A ten-pole servo rotor is built from two packs of thin sheets, each 21.5 mm long, that carry the magnets' flux and pass 3.8 N m to a knurled shaft seat 18.04 mm across. About the shaft's axis, each pack takes ten arc magnets, 32° wide, on a 14.4 mm radius, and the two rows must stand 3° apart although only one sheet shape may be tooled. End rings with ten 2.8 mm holes on a 24 mm circle, 36° apart, lie flat against the packs; the rotor turns at up to 4500 r/min at about 100 °C, and 5.16 million sheets are needed a year.

Over five million sheets call for a progressive die. The steel is M400-50A, 0.5 mm thick, so 43 sheets make a pack.

Five half-sheared studs, 1.2 mm across and 0.25 mm high, press into the next sheet's pits with 0.02 mm of interference. The packs leave the die locked, with no glue or rivets. If every sheet had studs, though, each pack would also lock onto the one before it in the die. So the die has a deeper punch stroke for the first sheet of each pack, one in 43, which pierces the five stud places right through at 1.18 mm: that sheet still grips the next one's studs, but has none of its own. Both sheets share one outline and one die. The model builds both, and its result is the sheet with studs.

Ten ribs, 0.8 mm wide and 0.5 mm high, part the magnets. A 4° gap at 14.4 mm radius is 1.0 mm, so each magnet has about 0.1 mm of room beside its rib. The bore and this ribbed outline are cut in the same die, so the magnets' seat runs true to the shaft.

Five 2.4 mm holes take the pins of the assembly press. They lie 1.5° off the magnets' centres. With one pack turned over on the same pins, the offsets add up to the 3° between the rows. Stud places and holes share the 24 mm circle, so both fall under the end rings' holes, burrs and all. No stud stands out of a finished pack, and the rings lie flat.

The model, in CadQuery:

```python
"""Rotor lamination. Five studs lock the sheets into a pack, whose first sheet is pierced in their place. Five holes take the pins of the press, and lie half the stagger off the poles:
with one of the two packs turned over on those pins, the rows of magnets stand 3 degrees apart."""

import cadquery as cq

SHEET = 0.5
INTERLOCK_D, INTERLOCK_H, INTERLOCK_TIGHT = 1.2, 0.25, 0.02
POLES = 10
STAGGER = 3  # half a cogging period
CORE_D = 28.8
CORE_BORE = 18
CORE_RIB = (0.8, 0.5)  # width and height of the ribs between magnets
CORE_PCD, CORE_HOLE = 24, 2.4

ribs = (
    cq.Workplane("XY")
    .polarArray(CORE_D / 2, 180 / POLES + STAGGER / 2, 360, POLES)
    .rect(2 * CORE_RIB[1], CORE_RIB[0])
    .extrude(SHEET)
    .edges("|Z")
    .fillet(SHEET / 2)
)

blank = (
    cq.Workplane("XY")
    .circle(CORE_D / 2)
    .circle(CORE_BORE / 2)
    .polarArray(CORE_PCD / 2, 0, 360, POLES // 2)
    .circle(CORE_HOLE / 2)
    .extrude(SHEET)
    .union(ribs)
)

sockets = (
    cq.Workplane("XY")
    .polarArray(CORE_PCD / 2, 360 / POLES, 360, POLES // 2)
    .circle((INTERLOCK_D - INTERLOCK_TIGHT) / 2)
    .extrude(INTERLOCK_H)
)

studs = (
    cq.Workplane("XY")
    .workplane(offset=SHEET)
    .polarArray(CORE_PCD / 2, 360 / POLES, 360, POLES // 2)
    .circle(INTERLOCK_D / 2)
    .extrude(INTERLOCK_H)
)

result = blank.cut(sockets).union(studs)
```
